A gourd flute needs a wind chest, gourd-shaped, that feeds breath at up to 3 kPa to three pipes standing in its base. Measured from the underside of the base, the pipes reach up 55 mm in the middle and 50 and 79 mm at the sides; the side pipes are 11.9 mm thick, with axes 18.5 mm to left and right of centre. A socket collar enters the base with a spigot of three merged circles, 23.5 mm across in the middle and 16 mm at the sides. On top sits a mouthpiece with a 21 mm shoulder and a 15.8 mm spigot. The case allows 120 mm across and 155 mm of height. The chest must be airtight and stand warm, damp breath, and it should weigh no more than 90 g. We need 12,000 a year, all alike enough to assemble without fitting.

Parts that fit without handwork rule out a grown gourd, so this is one blow-moulded ABS shell. Pressure hardly loads it: 0.003 x 51.5 / 2 is 0.08 MPa in the wall. I take 2 mm for handling. Over about 38,000 mm² that weighs close to 80 g, and 3 mm would exceed the limit.

The lower lobe is 103 mm across. The waist, about 52 mm, sits above the longest pipe, which keeps some 5 mm from the wall at its top. The shell is 141 mm high.

The base is routed after moulding, with one opening of 23.7 and 16.2 mm circles. That leaves 0.2 mm for glue and cuts away the mould's pinch-off. The neck is drilled to 16 mm through a flat top 21 mm across, so the mouthpiece's shoulder has a ring to bond to as well as the hole's edge.

The part in CadQuery (millimetres):

```python
"""Gourd."""

import cadquery as cq

GLUE = 0.2  # play on the diameter of a glued seat
GOURD_H = 141
GOURD_D = 103
MOUTH_BASE_D = 21
GOURD_CORNERS = [(0, 0), (GOURD_D / 2, 0), (GOURD_D / 2, 61), (25, 88.5), (33.5, 118.5), (MOUTH_BASE_D / 2, GOURD_H)]  # radius, height
GOURD_RADII = [43, 44, 10, 35]
GOURD_WALL, NECK_D = 2, 16
CAVITY_RADII = [43 - GOURD_WALL, 44 - GOURD_WALL, 10 + GOURD_WALL, 35 - GOURD_WALL]  # the waist is hollow, so it grows
MAIN_RIM, SIDE_RIM = 25.5, 18
SPACING = 18.5
COLLAR_H, COLLAR_STEP = 14, 1


def cavity_corners():
    """The outer corners, moved inward by the wall."""
    path = [cq.Vector(r, h) for r, h in [*GOURD_CORNERS, (0, GOURD_H)]]
    corners = []
    for before, corner, after in zip(path, path[1:], path[2:]):
        d1 = (corner - before).normalized()
        d2 = (after - corner).normalized()
        n1, n2 = cq.Vector(-d1.y, d1.x), cq.Vector(-d2.y, d2.x)
        inner = corner + (n1 + n2) * (GOURD_WALL / (1 + n1.dot(n2)))
        corners.append((inner.x, inner.y))
    return corners


def wall_section():
    """The wall in the XZ plane, open at the neck and, inside the main socket, at the floor."""
    outer, inner = GOURD_CORNERS[1:], cavity_corners()
    bore = NECK_D / 2
    points = [
        (bore, 0),
        *outer,
        (bore, GOURD_H),
        (bore, GOURD_H - GOURD_WALL),
        *reversed(inner),
        (bore, GOURD_WALL),
    ]
    wire = cq.Wire.makePolygon([cq.Vector(r, 0, h) for r, h in points], close=True)
    rounded = [*zip(outer, GOURD_RADII), *zip(inner, CAVITY_RADII)]
    for (r, h), radius in rounded:
        corner = cq.Workplane(obj=wire).vertices(cq.selectors.NearestToPointSelector((r, 0, h)))
        wire = wire.fillet2D(radius, corner.vals())
    return wire


def socket_plan(grow):
    """The outline of the three sockets, grown on the diameter."""
    return (
        cq.Sketch()
        .circle((MAIN_RIM + grow) / 2)
        .push([(-SPACING, 0), (SPACING, 0)])
        .circle((SIDE_RIM + grow) / 2)
        .reset()
        .clean()
    )


gourd = cq.Workplane("XZ").add(wall_section()).toPending().revolve(360, (0, 0, 0), (0, 1, 0))
sockets = cq.Workplane("XY").placeSketch(socket_plan(GLUE - 2 * COLLAR_STEP)).extrude(COLLAR_H)

result = gourd.cut(sockets)
```
